A 24 V brushed motor for an outdoor actuator needs its shaft. Take the gear-side bearing's inner face as zero, with the motor's inside positive. Two 4 × 9 × 4 mm ball bearings sit outward from 0 and from 70.1 mm. Between them come a commutator from 5.1 mm and a 36 mm laminated core from 22.6 mm, both with 5 mm bores and pressed on.

On the gear side, a 5 mm wide pinion with a 2.5 mm bore starts at −6.2 mm, also pressed on. It carries 0.05 N m at rated load and 0.075 N m at most, with a side force of up to 27 N in the middle of its width. Speed reaches 5,600 rpm, in air that may be damp. Output is 20,000 motors a year.

Bearings and three press fits need hard, accurate seats, and damp air rules out plain steel. Stainless 420 can be hardened, here to 48 HRC, so the shaft is turned with stock left, hardened and ground on all seats.

The diameters step down from the middle. The core and commutator sit on 5.03 mm, which grips their 5 mm bores. Its ends are the shoulders for both bearings, on journals of 4.004 mm. The pinion's seat is 2.52 mm, and the whole shaft is 85.3 mm long.

The weakest section is the step behind the pinion. There 27 N at 2.5 mm bends it with 32 × 67/(π × 2.52³) = 43 MPa, and 0.075 N m twists it with 24 MPa, which is low for hardened steel even at a sharp step. The two ends are chamfered, to lead in the outer bearing and the pinion. That alone is not enough: the core and commutator, which go on from the far end, would meet a square 5.03 mm edge at 70.1 mm with their 5 mm bores, and the gear-side bearing's 4 mm bore would meet a square 4.004 mm edge at −6.2 mm, so the hard edges could shave the bores or start them askew. Both edges therefore have a lead-in taper 0.1 mm deep and 0.5 mm long. The tapers start at 4.83 and 3.8 mm, inside the bores, and still leave the outer bearing a 4.83 mm shoulder and the pinion a 3.8 mm one.

The part in CadQuery (millimetres):

```python
"""Motor shaft. Z runs along it toward the pinion, against the brief's direction.

The gear-side bearing's inner face is at Z = -3.4, so a place x in the brief is Z = -3.4 - x here.
"""

import math

import cadquery as cq

LEAD_IN = 0.3
TAPER, TAPER_ANGLE = 0.5, 11.3  # length; 0.1 deep, to lead bores onto the armature seat and the inner journal
PINION_X, PINION_WIDTH, PINION_BORE = 2.8, 5, 2.5
MOTOR_BEARING = (4, 5.6, 9, 4)
SHAFT_D = 5
SHAFT_X = -3.4
SHAFT_FRONT_X = -73.5


def shaft_profile():
    """(radius, z) of the motor shaft: outer journal, armature seat after its taper, inner journal and its taper, pinion seat."""
    journal, seat = (MOTOR_BEARING[0] + 0.004) / 2, (SHAFT_D + 0.03) / 2
    pinion = (PINION_BORE + 0.02) / 2
    depth = TAPER * math.tan(math.radians(TAPER_ANGLE))
    return [
        (0, SHAFT_FRONT_X - MOTOR_BEARING[3]),
        (journal, SHAFT_FRONT_X - MOTOR_BEARING[3]),
        (journal, SHAFT_FRONT_X),
        (seat - depth, SHAFT_FRONT_X),
        (seat, SHAFT_FRONT_X + TAPER),
        (seat, SHAFT_X),
        (journal, SHAFT_X),
        (journal, PINION_X - TAPER),
        (journal - depth, PINION_X),
        (pinion, PINION_X),
        (pinion, PINION_X + PINION_WIDTH),
        (0, PINION_X + PINION_WIDTH),
    ]


result = (
    cq.Workplane("XZ")
    .polyline(shaft_profile())
    .close()
    .revolve(360, (0, 0), (0, 1))
    .faces("<Z or >Z")
    .edges()
    .chamfer(LEAD_IN)
)
```
